- Joins a vehicle's steering spindle to its drive frame and lets the frame rock 3° each way.
- Datum: the pivot axis; heights from the floor.
- Above: a plate with its underside at 90.5 mm, a 24 mm pilot that reaches 3 mm below it, and four M5 threads on a 38 mm circle at 45°.
- Below: the drive frame, with its top at 85 mm and its front and rear faces 78 mm apart. A window in the middle of its top, 136 mm across and 44 mm fore and aft, leaves room for screw heads. The frame's top has to end the rocking.
- Rocking axis: fore and aft, at 42 mm. Each end turns in a bronze bush, 18.04 mm outside and 4 mm long, with a 1.5 mm flange and a 0.3 mm shim towards the frame.
- A 14 mm cable spout on the frame points forward at 64 mm and rocks with it.
- Loads: 550 N upward, 200 N fore and aft, both from the tyres at the floor, in line with the pivot axis.
- Yearly need: 400.

Two bearings either side of a frame, hung from one flange, call for an inverted U. I fold it from 4 mm S235, which matches the bushes' length, and zinc-plate it. The bush seats are reamed in line after bending, because two bends never leave separately cut holes true.

The legs stand 82 mm apart inside. That takes both flanges and shims and leaves 0.2 mm of play a side.

The 200 N acts 42 mm under the bushes, whose middles are 86 mm apart, so it shifts 200 × 42 / 86 = 98 N of the upward load onto the leg that it pushes outward. That leg takes 275 + 98 = 373 N.

The back is weakest at its screws: 200 N × 46.5 mm + 373 N × 29.6 mm = 20.3 N m, over 44 × 4² / 6 = 117 mm³, or 173 MPa. S235 yields at 235 MPa.

The 55 mm width also sets the stop. The back's underside clears the frame by 1.5 mm, and the frame's top meets its edge, 27.5 mm out, at 3°. A yoke 60 mm wide would have only 156 MPa at its screws, but would stop the frame at 2.8°, 0.2° short of the 3° it needs. A 20 mm hole in the front leg gives the spout 3 mm all round. The legs' lower corners are rounded to 16 mm.

The part in OpenSCAD (millimetres):

```openscad
// Yoke.

$fn = 96;
eps = 0.01;

HEAVY = 4;
CLEAR_5 = 5.5;  // ISO 273 clearance hole
SPINDLE_PILOT = 24;
SPINDLE_SCREW_R = 19;
FRAME_TOP = 85;
// width and gap let the frame rock 3 degrees each way
YOKE_W = 55;
YOKE_Y = 45;
ROCKER_Z = 42;
ROCKER_GAP = 1.5;
YOKE_Z = FRAME_TOP + ROCKER_GAP;
ARM_Z = YOKE_Z + HEAVY;
BUSH_D = 18;
DUCT_Z = 64;
DUCT_D = 20;
TIP_R = 16;
tip = ROCKER_Z - TIP_R;

// Upright rectangle from tip to base, with its two corners at base rounded.
module round_topped(half, base, tip, r) {
    hull() {
        for (side = [-1, 1])
            translate([side * (half - r), base - r]) circle(r);
        translate([-half, tip]) square([2 * half, base - r - tip]);
    }
}

// U section, 2 x half wide outside, from its back at base to its edges at tip.
module channel(half, base, tip, t) {
    difference() {
        round_topped(half, base, tip, 2 * t);
        round_topped(half - t, base - t, tip - eps, t);
    }
}

// Front outline of the arms, with rounded lower corners.
module arm_outline() {
    hull() {
        for (side = [-1, 1])
            translate([side * (YOKE_W / 2 - TIP_R), tip + TIP_R]) circle(TIP_R);
        translate([-YOKE_W / 2, tip + TIP_R])
            square([YOKE_W, ARM_Z + 1 - tip - TIP_R]);
    }
}

module yoke() {
    difference() {
        intersection() {
            rotate([90, 0, 90])
                linear_extrude(YOKE_W + 2, center = true)
                    channel(YOKE_Y, ARM_Z, tip - 1, HEAVY);
            rotate([90, 0, 0])
                linear_extrude(2 * YOKE_Y + 2, center = true)
                    arm_outline();
        }

        // spindle pilot and screws
        translate([0, 0, YOKE_Z - eps]) {
            cylinder(d = SPINDLE_PILOT + 0.3, h = HEAVY + 2 * eps);
            for (a = [45 : 90 : 315])
                rotate([0, 0, a])
                    translate([SPINDLE_SCREW_R, 0, 0])
                        cylinder(d = CLEAR_5, h = HEAVY + 2 * eps);
        }

        // rocker bushes, through both arms
        translate([0, 0, ROCKER_Z])
            rotate([90, 0, 0])
                cylinder(d = BUSH_D, h = 2 * YOKE_Y + 2 * eps, center = true);

        // duct, through the arm at -y only
        translate([0, 0, DUCT_Z])
            rotate([90, 0, 0])
                cylinder(d = DUCT_D, h = YOKE_Y + eps);
    }
}

yoke();
```
